Design the support for the free end of a swinging contact shaft in a 400 A switch.

Datum: the point on the base's flat top directly below the shaft, in the plane of the bracket face that looks toward the contacts.

- Shaft axis: 37 mm above the datum, square to that face.
- Bearing: a flanged bush with a seat 14 mm in diameter and 3 mm long. Its 18 mm flange lies on the face toward the contacts.
- Fixing: two M6 threaded inserts, flush with the base top, 14.5 mm outward from the face and 13 mm to each side. Screws go in from above, with heads 12 mm across.
- The base ends 31 mm outward from the face. Nothing may project toward the contacts.
- Load: about 1,500 N away from the base at the peak of a fault, and little otherwise; 49° of swing.
- Dry cabinet; 3,000 a year.

An upright plate with a foot turned outward meets both interfaces with one bend. The bush seat is 3 mm long, so 3 mm sheet supports all of it.

The foot is 22 mm long and 44 mm wide, which leaves metal round both screws. With a 3 mm inside radius, the screw heads sit clear of the bend. The upright narrows from the full width to a 13 mm radius round the bush, leaving a 6 mm ring of steel.

The fault's 1,500 N pulls about 7 mm from the near edges of the screw heads: 10,500 N mm over 44 × 3²/6 = 66 mm³ is 160 MPa. That is close to the yield of DC01, so a fault test must show that the foot stays straight.

At this volume laser cutting and a press brake avoid a die. Bending shifts holes, so the screw holes are drilled and the bush seat reamed afterwards. Zinc plating protects it.

CAD program (FreeCAD, mm):

```python
"""End bracket."""

import FreeCAD as App
import Part
from FreeCAD import Vector
from math import atan2, cos, degrees, radians, sin

PLATE = 3
CLEAR = {3: 3.4, 4: 4.5, 5: 5.5, 6: 6.6, 8: 8.4}


def polar(radius, angle, centre=(0, 0)):
    return centre[0] + radius * cos(radians(angle)), centre[1] + radius * sin(radians(angle))


def heading(start, end):
    return degrees(atan2(end[1] - start[1], end[0] - start[0]))


SHAFT_Z = 94
BASE_TOP = 57
END_BRACKET_X, END_BRACKET = 92.5, (22, 44, 13)  # foot, length, radius at the bush
END_BOLTS = [(107, -13), (107, 13)]
END_BUSH = (10, 14, 18, 1.5)


def bent_strip(foot, top, thickness, radius, length):
    """An upright strip bent into a foot toward +x, with that inside radius."""
    bend = radius + thickness
    y = -length / 2

    def at(x, z):
        return Vector(x, y, z)

    inner = polar(radius, 225, (bend, bend))
    outer = polar(bend, 225, (bend, bend))
    edges = [
        Part.LineSegment(at(0, top), at(0, bend)).toShape(),
        Part.Arc(at(0, bend), at(*outer), at(bend, 0)).toShape(),
        Part.LineSegment(at(bend, 0), at(foot, 0)).toShape(),
        Part.LineSegment(at(foot, 0), at(foot, thickness)).toShape(),
        Part.LineSegment(at(foot, thickness), at(bend, thickness)).toShape(),
        Part.Arc(at(bend, thickness), at(*inner), at(thickness, bend)).toShape(),
        Part.LineSegment(at(thickness, bend), at(thickness, top)).toShape(),
        Part.LineSegment(at(thickness, top), at(0, top)).toShape(),
    ]
    return Part.Face(Part.Wire(edges)).extrude(Vector(0, length, 0))


foot, length, radius = END_BRACKET
height = SHAFT_Z - BASE_TOP
bracket = bent_strip(foot, height + 2 * radius, PLATE, PLATE, length)

# The flank aims at 20 degrees on the round head and meets it just below that
corner = (length / 2, radius)
flank = heading(polar(radius, 20, (0, height)), corner)
y, z = polar(radius, 2 * (flank + 90) - 20, (0, height))
sides = Part.makePolygon([
    Vector(0, -y, z),
    Vector(0, -length / 2, radius),
    Vector(0, -length / 2, 0),
    Vector(0, length / 2, 0),
    Vector(0, length / 2, radius),
    Vector(0, y, z),
])
head = Part.Arc(Vector(0, y, z), Vector(0, 0, height + radius), Vector(0, -y, z)).toShape()
outline = Part.Face(Part.Wire(sides.Edges + [head]))
bracket = bracket.common(outline.extrude(Vector(foot, 0, 0)))

holes = [Part.makeCylinder(END_BUSH[1] / 2, foot, Vector(0, 0, height), Vector(1, 0, 0))]
for x, y in END_BOLTS:
    holes.append(Part.makeCylinder(CLEAR[6] / 2, PLATE, Vector(x - END_BRACKET_X, y, 0)))

result = bracket.cut(holes).removeSplitter()
Part.show(result)
```
